- Turns three switch poles together from one lever, through 89 degrees.
- Positions run along the axis from the middle pole, positive toward the lever.
- Bearings: bronze bushes with 35.2 mm bores, from 405 to 421 mm on both sides.
- Crank arms, 5 mm plate with 35.2 mm eyes, are welded on in pairs at -285, 0 and 285.
- A stop cam (-421.5 to -446.5) and a collar (421.5 to 437.5), both bored 35, are held by 6 mm pins at ±429.5. They set 0.5 mm of end float at each bearing.
- A lever hub, bored 35, lies from 482 to 527, with a 10 mm pin at 515.
- Torque: up to 115 N m, entering at the hub.
- Room: the ends may reach -500 and 550.
- Indoors, with greased bearings. 300 a year.

Every neighbour has nearly the same bore, so the shaft is one plain diameter from end to end: 34.9 mm, which slides into the 35 mm hubs and leaves 0.3 mm in the bushes. Bright S355 bar, ground centreless, gives that surface with no turning along its length, and takes the crank welds. Only the ends are faced and chamfered 1 mm.

It runs from -476 to 530 mm, so the lever hub is carried over its whole length.

Three cross holes, all parallel, take the pins. They are drilled after the frame is welded, because welding moves the bearings and the end float is only 0.5 mm. The 10 mm hole is the weakest place: 115 N m on the remaining section gives about 18 MPa in shear, which is low for this steel.

The model, in CadQuery:

```python
"""Main shaft. Ground bar along z, with the middle pole at z = 0 and the lever's end up."""

import cadquery as cq

frame_inside = 810
angle_wall = 6
shaft_d = 35
shaft_near = 476
shaft_far = 530
wall_y = frame_inside / 2 + angle_wall
housing_thick = 10
end_float = 0.5  # at each collar; set when the shaft is cross-drilled in the welded frame
collar_y = wall_y + housing_thick + end_float
collar_pin_d = 6
collar_pin_at = 8
hub_y = 482
hub_pin_d = 10
hub_pin_at = 33
easy = 0.1
SIDES = (-1, 1)
shaft_pins = [*[(side * (collar_y + collar_pin_at), collar_pin_d) for side in SIDES], (hub_y + hub_pin_at, hub_pin_d)]

shaft = (
    cq.Workplane("XY", origin=(0, 0, -shaft_near))
    .circle((shaft_d - easy) / 2)
    .extrude(shaft_near + shaft_far)
    .edges("%CIRCLE")
    .chamfer(1)
)
for z, d in shaft_pins:
    shaft = shaft.cut(cq.Workplane("XZ", origin=(0, 0, z)).circle(d / 2).extrude(shaft_d, both=True))

result = shaft
```
